An operator sets a mower's engine speed with this hand lever, which swings 22 degrees about an upright axis under a steel cover. It starts from a pivot hub 25 mm in diameter. The cover's underside is 21 mm above the lever's centreline; the cover is 3 mm thick and its edge lies up to 125 mm sideways from the pivot. The lever must come out past that edge and rise to a knob with an M10 thread, clear of the cover for a gloved hand. A 1.5 mm throttle wire hooks into it and needs about 37 mm of travel. End stops meet it 85 mm from the pivot, and a careless hand may push 100 N against them. It stays outdoors; 800 are made a year.

The knob's M10 thread suggests one 10 mm rod from hub to hand, with no joined pieces. S355 rod, bent cold on 16 mm radii, does this.

The first 108 mm run level under the cover. The rod then climbs at 66 degrees, which clears the cover's edge by about 4 mm at its nearest, and flattens to 23 degrees toward the hand. Its end stands 226 mm from the pivot and 68 mm above the cover.

A push of 100 N at the rod's end, against a stop, bends it with 100 × (226 − 85) = 14 N m. With the twist from the raised end, the stress is about 165 MPa, under half the yield strength.

The wire's 2 mm hole is 100 mm from the pivot, where 22 degrees give about 37 mm. It is drilled upright, so it lies where sideways bending causes least stress.

The model, in CadQuery:

```python
"""Throttle lever."""

from math import cos, radians, sin
import cadquery as cq

THROTTLE_D = 10
THROTTLE_BEND_R = 16
THROTTLE_LEGS = ((118, 0), (70, 66), (73, 23))  # length and rise of each straight
THROTTLE_HUB_D = 25
WIRE_R, WIRE_HOLE = 100, 2  # where the throttle wire hooks into the lever, for a stroke of 37


def throttle_path():
    """The lever's corners, from the hub's surface outward along +x."""
    points = [cq.Vector(THROTTLE_HUB_D / 2, 0, 0)]
    for length, rise in THROTTLE_LEGS:
        points.append(points[-1] + cq.Vector(cos(radians(rise)), 0, sin(radians(rise))) * length)
    return points


path = cq.Wire.makePolygon(throttle_path()).fillet(THROTTLE_BEND_R)
lever = cq.Workplane("YZ", origin=(THROTTLE_HUB_D / 2, 0, 0)).circle(THROTTLE_D / 2).sweep(path)
wire_hole = (
    cq.Workplane("XY", origin=(WIRE_R, 0, 0)).circle(WIRE_HOLE / 2).extrude(THROTTLE_D, both=True)
)

result = lever.cut(wire_hole)
```
